An open belt drive sits on a cart, within reach of hands. Cover it so that fingers stay out. All positions start from the friction wheel's axis, with x toward the motor and heights from the 5 mm steel carrier plate.

- Wheel: 50 mm across, from 24.5 mm up; it must stay exposed.
- Motor pulley: at x = 220, adjustable by 2 mm either way, 36 mm across, 15 mm high. The belt's strands run 32 mm apart.
- Four motor screws on a 48 mm circle, heads 9.5 mm across and 2.8 mm high, move with it.
- Pressure roller: 28 mm across, at (31, -30) with the drive strip between it and the wheel, exposed from 24 mm up. Without the strip, its spring holds it 2.5 mm farther toward +y. Its lever pivots at (91, -30), 16.2 mm high; the spring and the block behind it, up to 20 mm wide and 16 mm high, lie along y = -57, to x = 156.
- Steel parts pass 25.6 mm above the plate.
- A fixed steel lip of the cart reaches in over the belt from the +y side, to (166, 2), 21.5 mm above the plate.
- Removable without dismantling the drive. Two a year.

The outline follows belt, lever and spring closely, with pockets on the underside. Folding that from sheet would take several welded pieces, and two a year never pay for a mould. Printed in PA12 powder it is one piece, tough enough for 2 mm walls.

It is 20 mm high, so the ceiling's underside at 18 mm clears the lever's pivot, and 5.6 mm remains below the passing steel. The openings are 51.4 mm for the wheel and 31.4 mm for the roller. Both are larger than what stands above them. Without the strip the roller stands 2.5 mm toward +y, where a round opening would leave only 1.7 mm, and the ceiling would catch the roller by 0.8 mm. So its opening runs on 2.5 mm toward +y, as a slot 33.9 mm long, and the roller has at least 1.7 mm all round in both places.

The cart's fixed lip, at its present length, stops the guard after 1.5 mm. The cart's designer is asked to end it 40 mm sooner, at (194, 31), which is 7.7 mm outside the outline; the guard lifts off only with the lip so shortened. That leaves 23 mm of the lip over the parked table's hook, and the cart's other lip, which misses the guard, keeps its length.

Two M4 screws go into the carrier at x = 60 and 140, between the belt's strands, in columns with sunk heads. At the motor end the inside is 41 mm wide, which leaves 0.5 mm when the pulley is at the end of its adjustment. Slots 3.5 mm high clear the motor's screw heads.

CAD program (CadQuery, mm):

```python
"""Belt guard."""

import math
import cadquery as cq


def sin(angle):
    return math.sin(math.radians(angle))


def cos(angle):
    return math.cos(math.radians(angle))


ROLLER_D = 28
KEEL_X = -20
KEEL_T = 4
TYRE_D = 50
SQUEEZE = 0.4
TYRE_X, PINCH_X = KEEL_X - TYRE_D / 2 + SQUEEZE, KEEL_X + KEEL_T + ROLLER_D / 2
TYRE_Y, BELT_ANGLE, BELT_CENTRES = -595, 44, 220
SETTING = 4  # slots that set a belt's tension
ROCKER_L = 60
ROLLER_FREE = 2.5  # without the drive strip, the spring holds the roller so much farther toward the wheel
CRANK = 27
CRANK_W = 16
ROCKER_SPRING = dict(wire=2.5, outer=17, active_coils=10, free_length=63, fitted_length=45)
SEAT_X, SPRING_POST = CRANK_W / 2 + ROCKER_SPRING["fitted_length"], (16, 20, 12)
GUARD_ENDS, GUARD_WALL, GUARD_H, GUARD_SCREWS, GUARD_FLOOR = (57, 45), 2, 20, (60, 140), 7
PLANET_PCD = 48
CLEAR = {3: 3.4, 4: 4.5, 5: 5.5, 6: 6.6, 8: 9}
HEAD = {3: 5.5, 4: 7, 5: 8.5, 6: 10, 8: 13}


def turned_by(point, angle):
    return (point[0] * cos(angle) - point[1] * sin(angle), point[0] * sin(angle) + point[1] * cos(angle))


def tapered_slot(plane, ends, length, height):
    """Round ends of two diameters, at x = 0 and x = length."""
    lean = math.degrees(math.acos((ends[0] - ends[1]) / 2 / length))
    a, b = [turned_by((d / 2, 0), lean) for d in ends]
    return (
        cq.Workplane(plane)
        .moveTo(a[0], -a[1])
        .lineTo(length + b[0], -b[1])
        .threePointArc((length + ends[1] / 2, 0), (length + b[0], b[1]))
        .lineTo(a[0], a[1])
        .threePointArc((-ends[0] / 2, 0), (a[0], -a[1]))
        .close()
        .extrude(height)
    )


def rounded_polygon(plane, points, r, height):
    return cq.Workplane(plane).polyline(points).close().extrude(height).edges("|Z").fillet(r)


ALONG = (cos(BELT_ANGLE), sin(BELT_ANGLE), 0)
BELT_LINE = cq.Plane(origin=(TYRE_X, TYRE_Y, 0), xDir=ALONG, normal=(0, 0, 1))
ROCKER_LINE = cq.Plane(
    origin=(PINCH_X + ROCKER_L * ALONG[0], TYRE_Y + ROCKER_L * ALONG[1], 0), xDir=ALONG, normal=(0, 0, 1)
)
PLANET_HOLES = [turned_by((PLANET_PCD / 2, 0), 90 * k) for k in range(4)]  # all four lie clear of the belt


def wheel_window(play):
    """The opening under the wheel and the pressure roller."""
    z = GUARD_H - GUARD_WALL
    roof = cq.Workplane("XY", origin=(0, 0, z))
    wheel = roof.moveTo(TYRE_X, TYRE_Y).circle(TYRE_D / 2 + play).extrude(GUARD_WALL)
    roller_d = ROLLER_D + 2 + 2 * play
    roller = (  # passes the roller with and without the strip
        cq.Workplane(ROCKER_LINE)
        .workplane(offset=z)
        .center(-ROCKER_L, ROLLER_FREE / 2)
        .slot2D(ROLLER_FREE + roller_d, roller_d, 90)
        .extrude(GUARD_WALL)
    )
    keel = cq.Workplane("XY", origin=(KEEL_X, TYRE_Y, z)).rect(ROLLER_D, 12).extrude(GUARD_WALL)
    return wheel.union(roller).union(keel)


def guard_block():
    """Round the belt, the lever and the spring."""
    nose, heel, edge = -ROCKER_L - 19, SEAT_X + SPRING_POST[2] + 6, -CRANK - 14
    belt = tapered_slot(BELT_LINE, GUARD_ENDS, BELT_CENTRES, GUARD_H)
    lever = rounded_polygon(
        ROCKER_LINE, [(nose, 30), (nose, -12), (-14, edge), (heel, edge), (heel + 50, 30)], 10, GUARD_H
    )
    return belt.union(lever)


def make_belt_guard():
    """Stands on the carrier plate, at z = 0; its screws lie between the two strands of the belt.

    The wheel's axis is at (-44.6, -595), and the motor lies from there at 44 degrees from x toward y.
    """
    screws = [(x, 0) for x in GUARD_SCREWS]
    block = guard_block()
    cavity = (
        block.faces("<Z")
        .wires()
        .toPending()
        .offset2D(-GUARD_WALL)
        .extrude(GUARD_H - GUARD_WALL, combine=False)
    )
    bosses = cq.Workplane(BELT_LINE).pushPoints(screws).circle(HEAD[4] / 2 + 3).extrude(GUARD_H)
    guard = block.cut(cavity).union(bosses).cut(wheel_window(0.7))
    guard = (
        guard.copyWorkplane(cq.Workplane(BELT_LINE).workplane(offset=GUARD_H))
        .pushPoints(screws)
        .cboreHole(CLEAR[4], HEAD[4] + 1.5, GUARD_H - GUARD_FLOOR)
    )
    motor_screws = (  # room for the heads of the motor's screws
        cq.Workplane(BELT_LINE)
        .pushPoints([(BELT_CENTRES + x, y) for x, y in PLANET_HOLES])
        .slot2D(SETTING + 11, 11)
        .extrude(3.5)
    )
    return guard.cut(motor_screws)


result = make_belt_guard()
```
